- The fixed half of the end stop inside a robot's shoulder joint.
- It sits on the still outer ring of a reducer: Ø142, 24 mm thick, with clearance holes for twelve M5 on Ø132. Screws pass through the ring into the housing behind.
- Inside it turns the reducer's Ø120 output. Around its foot the housing has a Ø152 mouth.
- The arm's hub turns over it, 16 mm above the ring. A post in that hub, in a Ø18 sleeve, reaches 10 mm down and circles at 72 mm radius.
- The arm travels 178° in all and should meet the stop 1° past each end.
- Worst push: 8.3 kN at the post, from a stalled drive plus the loaded arm.
- Grease and dust are possible.
- Yearly need: 600.

One arc can stop both directions, each end serving one limit. The post needs 180° of free travel, and its sleeve takes asin(9/72) = 7.2° at each end, so the arc covers the remaining 165.6°.

It is laser cut from S355. The inner radius of 61 mm clears the turning output by 1 mm, and the outer radius of 75.5 mm clears the housing's mouth by 0.5 mm. At 15 mm high it stays 1 mm under the hub and overlaps the post by 9 mm.

Five neighbouring ring holes hold it, with longer M5 screws. A push at one end falls mostly on the nearest screw, with about 5 kN by estimate, so this joint has to be tested. Each head sits in a milled notch 5 mm deep, open to the inside, with 4.5 mm of steel left outside it. The full height therefore stays between the notches and at both ends. Zinc plating keeps rust out of the joint.

The part in OpenSCAD (millimetres):

```openscad
// J2 stop segment. Five of the J2 reducer's ring screws hold it, each head in a notch.
// Its ends leave the shoulder's range free, with the overrun and the buffer's own width.

$fn = 360;

J2_LIMITS = [-98, 80];
OVERRUN = 1;
STOCK = 2;
CLEAR = 5.5;
COUNTERBORE = 10;
RING_CIRCLE = 132;
SEGMENT_RADII = [61, 75.5];
SEGMENT_HEIGHT = 15;
SEGMENT_SEAT = 10;
SEGMENT_SCREWS = [-60, -30, 0, 30, 60];
J2_STOP_R = 72;
J2_PIN_SLEEVE = 18;

inner = SEGMENT_RADII[0];
outer = SEGMENT_RADII[1];
head = COUNTERBORE / 2;
half = 180 - (J2_LIMITS[1] - J2_LIMITS[0]) / 2 - OVERRUN - asin(J2_PIN_SLEEVE / 2 / J2_STOP_R);
eps = 0.5;

module segment() {
    intersection() {
        difference() {
            circle(outer);
            circle(inner);
        }
        polygon([[0, 0], for (a = [-half, 0, half]) 2 * outer * [cos(a), sin(a)]]);
    }
}

module notch() {
    u0 = inner - head - STOCK;
    u1 = RING_CIRCLE / 2 + head;
    r = head - 0.05;
    offset(r = r)
        offset(delta = -r)
            translate([u0, -head])
                square([u1 - u0, 2 * head]);
}

difference() {
    linear_extrude(SEGMENT_HEIGHT)
        segment();

    for (a = SEGMENT_SCREWS)
        rotate([0, 0, a]) {
            translate([0, 0, SEGMENT_SEAT])
                linear_extrude(SEGMENT_HEIGHT - SEGMENT_SEAT + eps)
                    notch();

            // Through holes.
            translate([RING_CIRCLE / 2, 0, -eps])
                cylinder(d = CLEAR, h = SEGMENT_SEAT + 2 * eps);
        }
}
```
